The horn of a small servo sits on this part. It passes 0.245 N m at stall, with 24.5 N sideways at z=14.4. Datum: its axis, and the underside of the lower bearing as z=0, in mm.

- **Bearings:** 4x7x2 from z=0, its inner ring on a fixed post; 6x10x2.5 from z=7.7, its outer ring in the case.
- **Drive:** a 12-tooth pinion, module 0.5, 20°, shift +0.1, 9.0 away, from z=1.0 to 4.55; step 2:1. A wheel above it reaches within 3.55 of our axis.
- **Horn:** 25-tooth spline, 5.9 across, up to z=15.4, with a 2.6 self-tapping screw.
- **Sensor:** a 2 mm shaft, flat 0.5 off its axis, comes up to z=5.4. It must follow without play.
- **Travel:** case ribs outside radius 5.15, above z=4.75, are set to stop a 2 mm wide lug at ±95° from mid-travel, where the lug and the sensor's flat face away from the pinion.

The chamber is 13 wide. 20,000 a year.

Wheel, shaft and spline are one PA6-GF30 moulding, so nothing can slip between gear and spline. It is fed on its axis, which fills the wheel evenly without a weld line. The gate is drilled out of the horn screw's pilot.

The 2:1 step gives 24 teeth, 12.64 mm across in the 13 mm chamber. The face is 4.3 mm high, which leaves room inside for the lower bearing: its outer ring presses into a 6.96 mm seat, with 1.9 mm of plastic left under the tooth roots. The upper journal is 5.99 mm, so that ring slides on.

The shaft's shoulder, 6.5 mm, passes the neighbouring wheel with 0.27 mm to spare. Where the spline leaves the journal, the side pull bends it at only about 7 MPa.

The sensor's socket has a flat to drive it and three ramped ribs, 0.05 mm tight, to take up play. The stop lug reaches 6.2 mm out, on the side that never meshes.

CAD program (CadQuery, mm):

```python
"""Output gear."""

import cadquery as cq
from math import acos, cos, hypot, pi, radians, sin, sqrt, tan

DRAFT = 0.6
MODULE, WHEEL, SHIFT, TIP, ROOT, BACKLASH = 0.5, 24, -0.1, 12.64, 10.8, 0.03
PRESSURE_ANGLE = 20
OUTPUT_Z, OUTPUT_FACE, OUTPUT_PLAY = 2.8, 4.3, 0.15
BORE_LEAD = 0.3
UPPER_BORE, UPPER_WIDTH = 6, 2.5
LOWER_OUTSIDE, LOWER_WIDTH = 7, 2
UPPER_Z = 10.5
RING_GRIP, RING_PLAY = 0.04, 0.01  # the outer rings are pressed into full seats, the inner rings slide on
SPLINE_TEETH, SPLINE_D, SPLINE_ROOT, SPLINE_TOP, SPLINE_CROWN_R = 25, 5.9, 5.3, 18.2, 0.8
HORN_PILOT, HORN_PILOT_DEPTH, HORN_PILOT_POINT = 2.2, 7.5, 0.65
SHOULDER_D, LUG_W, LUG_R, LUG_H = 6.5, 2, 6.2, 2.5
SOCKET_PLAY, SOCKET_LEAD, RIB_R, RIB_GRIP, RIB_PITCH = 0.04, 0.4, 0.25, 0.05, 1.1  # D socket for the potentiometer, sizes a side
POT_SHAFT, POT_FLAT, POT_SHAFT_TOP, POT_GRIP = 2, 0.5, 8.2, 1.3


def lean(height, angle=DRAFT):
    return height * tan(radians(angle))


def polar(r, angle):
    return (r * cos(angle), r * sin(angle))


def revolved(*points):
    """Solid of revolution about Z, from (radius, height) points."""
    return cq.Workplane("XZ").polyline(points).close().revolve(360, (0, 0), (0, 1))


def teeth():
    """Involute outline of the wheel, with a gap toward +x. The roots are fully round."""
    alpha, pitch = radians(PRESSURE_ANGLE), 2 * pi / WHEEL
    base, tip, root = MODULE * WHEEL / 2 * cos(alpha), TIP / 2, ROOT / 2
    thickness = MODULE * (pi / 2 + 2 * SHIFT * tan(alpha)) - BACKLASH / 2

    def slope(radius):
        return acos(min(1, base / radius))

    def half(radius):
        return thickness / (MODULE * WHEEL) + tan(alpha) - alpha - tan(slope(radius)) + slope(radius)

    foot = root
    for _ in range(20):  # the flanks end where the root's round is tangent to them
        gap = pitch / 2 - half(foot)
        foot = (foot + root * cos(slope(foot) + gap) / (cos(slope(foot)) - sin(gap))) / 2
    flank = [base * hypot(1, tan(slope(foot)) * (1 - k / 4) + tan(slope(tip)) * k / 4) for k in range(5)]

    outline = cq.Workplane("XY").moveTo(*polar(foot, pitch / 2 - half(foot)))
    for k in range(WHEEL):
        middle = (k + 0.5) * pitch
        up = [polar(f, middle - half(f)) for f in flank]
        down = [polar(f, middle + half(f)) for f in reversed(flank)]
        if foot < base:
            outline = outline.lineTo(*up[0])
        outline = (
            outline.threePointArc(up[1], up[2])
            .threePointArc(up[3], up[4])
            .threePointArc(polar(tip, middle), down[0])
            .threePointArc(down[1], down[2])
            .threePointArc(down[3], down[4])
        )
        if foot < base:
            outline = outline.lineTo(*polar(foot, middle + half(foot)))
        outline = outline.threePointArc(polar(root, middle + pitch / 2), polar(foot, middle + pitch - half(foot)))
    return outline.close()


def flatted(play, z=0):
    """The D section of the potentiometer's shaft. At mid-travel its flat faces away from the pinion, toward -x, as the stop lug does."""
    r, flat = POT_SHAFT / 2 + play, POT_FLAT + play
    y = sqrt(r**2 - flat**2)
    return cq.Workplane("XY", origin=(0, 0, z)).moveTo(-flat, -y).threePointArc((r, 0), (-flat, y)).close()


shoulder, top = UPPER_Z - OUTPUT_PLAY - OUTPUT_Z, SPLINE_TOP - OUTPUT_Z
journal, pitch = UPPER_Z + UPPER_WIDTH - OUTPUT_Z, 2 * pi / SPLINE_TEETH
shaft, seat = (UPPER_BORE - RING_PLAY) / 2, (LOWER_OUTSIDE - RING_GRIP) / 2

# the spline's rounded end leads the horn on
crown = cq.Workplane("XY").circle(SPLINE_D / 2 + 0.05).extrude(top).faces(">Z").edges().fillet(SPLINE_CROWN_R)
spline = (
    cq.Workplane("XY", origin=(0, 0, journal))
    .polyline([polar(d / 2, (k + turn) * pitch) for k in range(SPLINE_TEETH)
               for d, turn in ((SPLINE_ROOT, -0.42), (SPLINE_D, -0.13), (SPLINE_D, 0.13), (SPLINE_ROOT, 0.42))])
    .close()
    .extrude(top - journal)
    .intersect(crown)
)

body = revolved(
    (0, OUTPUT_FACE), (SHOULDER_D / 2 + lean(shoulder - OUTPUT_FACE), OUTPUT_FACE), (SHOULDER_D / 2, shoulder), (shaft, shoulder),
    (shaft, journal), (shaft - 0.15, journal + 0.4), (0, journal + 0.4),
)
# stop lug, on the side that never meshes
lug = cq.Workplane("XY").box(LUG_R, LUG_W, OUTPUT_FACE + LUG_H, centered=(False, True, False)).translate((-LUG_R, 0, 0))
gear = teeth().extrude(OUTPUT_FACE).union(body).union(spline).union(lug)

mouth, grip = LOWER_WIDTH + 0.25, POT_SHAFT_TOP - OUTPUT_Z - POT_GRIP
# the seat's floor bears on the outer ring only
gear = gear.cut(revolved(
    (0, 0), (seat + 0.15, 0), (seat, BORE_LEAD), (seat, LOWER_WIDTH),
    (seat - 0.45, LOWER_WIDTH), (seat - 0.7, mouth), (0, mouth),
))
gear = gear.cut(flatted(SOCKET_PLAY).extrude(grip + POT_GRIP + 0.5))
gear = gear.cut(flatted(SOCKET_PLAY + SOCKET_LEAD, mouth).extrude(2 * SOCKET_LEAD, taper=30))

# the flat drives; three ramped ribs take up its play
on_flat, on_round = RIB_GRIP - POT_FLAT - RIB_R, POT_SHAFT / 2 - RIB_GRIP + RIB_R
rib = revolved((0, -0.8), (RIB_R / 2, -0.8), (RIB_R, 0), (RIB_R, POT_GRIP + 0.6), (0, POT_GRIP + 0.6))
for x, y in ((on_flat, -RIB_PITCH / 2), (on_flat, RIB_PITCH / 2), (on_round, 0)):
    gear = gear.union(rib.translate((x, y, grip)))

pilot, pilot_end = HORN_PILOT / 2, top - HORN_PILOT_DEPTH
gear = gear.cut(revolved(
    (0, top), (pilot + 0.2, top), (pilot, top - 0.2), (pilot, pilot_end), (0, pilot_end - HORN_PILOT_POINT),
))

result = gear
```
